A robot's thumb swings on this shaft, through 90° in about a second. Take the worm wheel's centre as datum, z up along the shaft.

- Bronze wheel: bore 6 H7, from z -5 to 2. It already lies in the housing when the shaft comes down through it, and it must never slip.
- Two greased bronze bushes, bored to suit you: the upper from z 2.1 to 6.0, with a 10 mm seat; the lower from z -9.1 to -5.5, with a 7 mm seat.
- Thumb carrier: stands on the shaft at z 9 and must come off for repair. The thumb itself rises behind the axis, so a screwdriver reaches only the front half. A circle of 20 mm is free.

The drive gives 0.93 N m at its limit. The thumb's pad can push 21 N sideways at z 93. Up and down, the shaft may move 0.1 mm. We build 200 a year.

The shaft comes from above, so it gets thinner downward: 8 mm in the upper bush, 6 mm in the wheel, 5 mm in the lower bush. Both journals are whole rounds, induction-hardened and ground, because they swing in bronze all day. Hence 42CrMo4, turned from bar.

The wheel sits on a knurl of 6.06 mm, pressed up to the 8 mm shoulder. No key or flat weakens the shaft. The wheel's face then lies 0.1 mm under the upper bush and keeps the shaft in, without nut or washer.

Bending is worst at the wheel's seat: 165 N from the lower bush x 9.3 mm / 21 mm³ = about 72 MPa, which is light for this steel.

The head is a 19 mm flange, 2.7 mm thick. A 4.98 mm pilot centres the carrier, a 2.5 mm dowel takes the torque and three M2.5 threads lie in the front half. A 0.3 mm step under the head runs on the bush.

CAD program (OpenSCAD, mm):

```openscad
// Swing shaft. Both journals are whole rounds. The wheel is pressed on the knurl between them, up to the shoulder, and leaves the shaft 0.1 of end float in the upper bush.
// The wheel's centre, the datum of the brief, is here at z = -16.

$fn = 96;
eps = 0.01;

LEAD_IN = 0.3;  // chamfer at the shaft's two ends
LINK_PIN_D = 2.5;
PIN_PRESS = 0.02;
LINK_PIN_SEAT = LINK_PIN_D - PIN_PRESS;
PILOT_PLAY = 0.02;
EYE_LEAD_IN = 0.2;
WHEEL_W = 4;
WHEEL_HUB = [9, 3];
WHEEL_BORE = 6;
WORM_Z = -16;
WHEEL_TOP = WORM_Z + WHEEL_W / 2;
WHEEL_BOTTOM = WORM_Z - WHEEL_W / 2 - WHEEL_HUB[1];
GEARBOX_H = 10.8;
GEARBOX_TOP = WORM_Z + GEARBOX_H / 2;
GEARBOX_BOTTOM = WHEEL_BOTTOM - 3.5;
UPPER_BUSH = [8, 10, 11.6, 3.9];  // journal, seat, flange, length
LOWER_BUSH = [5, 7, 8.5, 3.6];
FLANGE_T = 0.6;
KNURL_PRESS = 0.06;
HEAD_D = 19;
HEAD_T = 2.7;
HEAD_STEP = [10.6, 0.3];  // its step runs on the upper bush: across, high
PILOT_D = 5;
PILOT_L = 2.5;
HEAD_CIRCLE = 6.8;
HEAD_SCREW_ANGLES = [220, 270, 320];
HEAD_DOWEL_ANGLE = 180;
HEAD_TOP = GEARBOX_TOP + FLANGE_T + HEAD_STEP[1] + HEAD_T;
SHAFT_END = GEARBOX_BOTTOM - FLANGE_T;

upper = UPPER_BUSH[0];
lower = LOWER_BUSH[0];
seat = WHEEL_BORE + KNURL_PRESS;
pilot = PILOT_D - PILOT_PLAY;
step_d = HEAD_STEP[0];
step = HEAD_STEP[1];
under = HEAD_TOP - HEAD_T;
top = HEAD_TOP + PILOT_L;

// A solid turned about Z through [diameter, z] points.
module round_body(steps) {
    rotate_extrude()
        polygon([
            [0, steps[0][1]],
            for (s = steps) [s[0] / 2, s[1]],
            [0, steps[len(steps) - 1][1]]
        ]);
}

// A hole through the head, on its circle.
module head_hole(d, angle) {
    rotate([0, 0, angle])
        translate([HEAD_CIRCLE, 0, under - eps])
            cylinder(d = d, h = HEAD_T + 2 * eps);
}

difference() {
    round_body([
        [lower - 2 * LEAD_IN, SHAFT_END],
        [lower, SHAFT_END + LEAD_IN],
        [lower, WHEEL_BOTTOM],
        [seat, WHEEL_BOTTOM + 1],
        [seat, WHEEL_TOP],
        [upper - 2 * EYE_LEAD_IN, WHEEL_TOP],
        [upper, WHEEL_TOP + EYE_LEAD_IN],
        [upper, under - step],
        [step_d, under - step],
        [step_d, under],
        [HEAD_D, under],
        [HEAD_D, HEAD_TOP],
        [pilot, HEAD_TOP],
        [pilot, top - LEAD_IN],
        [pilot - 2 * LEAD_IN, top]
    ]);
    for (a = HEAD_SCREW_ANGLES)
        head_hole(2.5, a);  // M2.5
    head_hole(LINK_PIN_SEAT, HEAD_DOWEL_ANGLE);
}
```
